We need a label for a solar fuse holder that hangs outdoors from its leads. It shows the rating of 10 A and 1000 V DC, and the warning not to unplug under load. The holder turns freely on its leads, so print should be possible nearly all the way round.

It goes on a smooth black polycarbonate tube, 20.5 mm across and 51 mm long. Measured from either end of the tube, openings reach in to 7.5 mm and must stay uncovered. Over the label, the holder may be at most 23 mm across. The surface reaches about 90 °C in use and gets sun and rain. Quantity: 300,000 a year.

The openings leave 36 mm of plain tube. A label 17 mm wide in the middle of it stays 9.5 mm clear of them on each side.

Polyester film takes the heat and can be printed before it is cut. At 0.1 mm thick it bends easily round the tube and brings the diameter to only 20.7 mm. The shape is a plain rectangle, die cut from self-adhesive film.

It wraps 356 degrees, which is about 64 mm of film. The ends stop 0.7 mm apart. An overlap would put one end on a step, where it could lift. How well print and adhesive last in the sun has to be tested.

The part in build123d (millimetres):

```python
"""Label."""

from build123d import *

BARREL_D = 20.5
LABEL_W, LABEL_T = 17, 0.1
LABEL_WRAP = 356  # degrees; the gap between its ends is underneath, at -Z

with BuildPart() as label:
    with BuildSketch(Plane.XZ.rotated((180 - LABEL_WRAP / 2, 0, 0))):
        with Locations((0, -(BARREL_D + LABEL_T) / 2)):
            Rectangle(LABEL_W, LABEL_T)
    revolve(axis=Axis.X, revolution_arc=LABEL_WRAP)

result = label.part
```
